Each corner of a gantry robot's raised runways rests on an upright. It stands between a foot plate, whose top is 40 mm above the floor, and a cap plate, whose underside is at 2,327 mm. Stiffening gussets, 15 mm thick, meet it in the middle of all four sides, 360 mm high at the foot and 255 mm at the cap. It carries about 5 kN downward. When an axis runs into its stop, it also takes 5 kN horizontally, along or across the runway, at 2,618 mm above the floor. Nuts under the cap leave 290 x 370 mm free around the upright's axis. It works indoors, and 240 are needed a year.

Sideways load governs here, and it can come from either direction, so I want equal stiffness both ways and flat sides for the gussets. That is a square tube. A round one of the same width and wall has only about 61% of its bending stiffness.

I take 200 x 200 x 6 mm in S235. As a cantilever from the foot plate it sees 5 kN x 2.58 m = 12.9 kN m. With a section modulus of 283 cm³ that is about 45 MPa, and at the height of the load it moves by about 4.8 mm. A 100 mm tube with the same wall would move about nine times as far. An 8 mm wall would add 26 kg to each upright for strength that isn't needed.

The length is 2,327 - 40 = 2,287 mm. It is stock tube sawn square at both ends, with no holes, and is welded to its plates and gussets.

The part in OpenSCAD (millimetres):

```openscad
// Column tube. It stands on z = 0, the foot plate's top, 40 mm above the floor.

$fn = 96;

COLUMN = 200;
TUBE_WALL = 6;
TUBE_R = 12;
FACE_STOCK = 1;  // milled off the cap plate, and off the runway's seat plate that lies on it, once they are welded on
FOOT = [450, 550, 35];
CAP = [400, 500, 30 - FACE_STOCK];
SEAT_T = 25 - FACE_STOCK;
RUNWAY_Z = 2380;
COLUMN_H = RUNWAY_Z - SEAT_T;
FLOOR_PAD_T = 5;
FOOT_TOP = FLOOR_PAD_T + FOOT[2];
COLUMN_TUBE_L = COLUMN_H - FOOT_TOP - CAP[2];

module rounded_rectangle(width, height, radius) {
    offset(r = radius)
        square([width - 2 * radius, height - 2 * radius], center = true);
}

module tube_section(width, height, wall, radius) {
    difference() {
        rounded_rectangle(width, height, radius);
        rounded_rectangle(width - 2 * wall, height - 2 * wall, radius - wall);
    }
}

linear_extrude(height = COLUMN_TUBE_L)
    tube_section(COLUMN, COLUMN, TUBE_WALL, TUBE_R);
```
